- One pin for two jobs on a delta robot's rods: in twelve places it carries a spring roller on each end, in three it is the pivot of a link.
- Datum: the pin's middle. The holder is 20 mm thick, with a reamed 6 mm hole countersunk to 7.8 at both sides.
- Rollers or bushes with a bore of 6 run on both ends, between 10 and 20 mm from the middle.
- E-clips for a 5 mm groove, 0.7 mm thick, keep them on.
- Spring load: 87 N on each end, 17.3 mm out. Link load: 120 N on each end, 18.5 mm out.
- Washed daily.
- 7,500 a year.

The worst bending is in the link pivot, at the holder's face: 120 × 8.5 / 20.8 = 49 MPa. Strength therefore decides little, and 303 stainless is chosen because it turns freely and stands washing.

The middle is 6.02 mm, a light press in the hole. The ends are 5.96 mm, so rollers and bushes turn on them, and the leading end guides the pin into the hole before the seat grips. A small cone at one side of the seat runs into the countersink and stops the pin central, without a gauge. As both sides of the hole are countersunk, it can go in from either.

Grooves start 20.1 mm from the middle, just outside the rollers, and 2.1 mm of pin stays beyond each clip. The pin is 46 mm long.

The part in build123d (millimetres):

```python
"""Pivot pin."""

from functools import cache
from build123d import *

LEAD, TIGHT = 0.5, 0.01  # lead-in chamfers and broken edges; interference of the seat in its hole, on the radius
SHANK_D = 20
PIN_D, PIN_HALF, PIN_GROOVE, PIN_GROOVE_D, PIN_GROOVE_W = 6, 23, 20.1, 5, 0.8
PIN_COLLAR = 7.8  # a cone that stops the pin in a countersink
UP = (Align.CENTER, Align.CENTER, Align.MIN)
FLIP = Rot(180, 0, 0)


def disc(d, z0, z1, mode=Mode.ADD):
    with Locations((0, 0, min(z0, z1))):
        Cylinder(d / 2, abs(z1 - z0), align=UP, mode=mode)


def turned(profile):
    """A solid of revolution about z from (radius, z) corners."""
    with BuildPart() as part:
        with BuildSketch(Plane.XZ):
            with BuildLine():
                Polyline(*profile, close=True)
            make_face()
        revolve(axis=Axis.Z)
    return part.part


def lead_in(part, *rims, size=LEAD):
    """Chamfers the round edges about z that are given as (diameter, z)."""
    rounds = part.edges().filter_by(GeomType.CIRCLE)
    chamfer([e for e in rounds for d, z in rims if abs(e.radius - d / 2) < 0.04 and (e.arc_center - Vector(0, 0, z)).length < 0.01], size)


def groove(root, outside, z0, z1):
    add(make_ring(min(root, outside), max(root, outside), z1 - z0).moved(Pos(0, 0, z0)), mode=Mode.SUBTRACT)


@cache
def make_ring(bore, outside, length):
    with BuildPart() as ring:
        disc(outside, 0, length)
        disc(bore, 0, length, Mode.SUBTRACT)
    return ring.part


def trunnion(root):
    """A pivot from z = root outward, with the groove for its E-clip."""
    with BuildPart() as pivot:
        disc(PIN_D - 0.04, root, PIN_HALF)
        lead_in(pivot, (PIN_D, PIN_HALF))
        groove(PIN_GROOVE_D, PIN_D + 1, PIN_GROOVE, PIN_GROOVE + PIN_GROOVE_W)
    return [pivot.part, FLIP * pivot.part]


tight, loose, half = PIN_D / 2 + TIGHT, PIN_D / 2 - 0.02, SHANK_D / 2
with BuildPart() as pin:
    add(turned([(0, -half), (loose, -half), (tight, 1 - half), (tight, half + tight - PIN_COLLAR / 2), (PIN_COLLAR / 2 - 0.2, half - 0.2), (PIN_COLLAR / 2 - 0.2, half), (0, half)]))
    add(trunnion(half))

result = pin.part
```
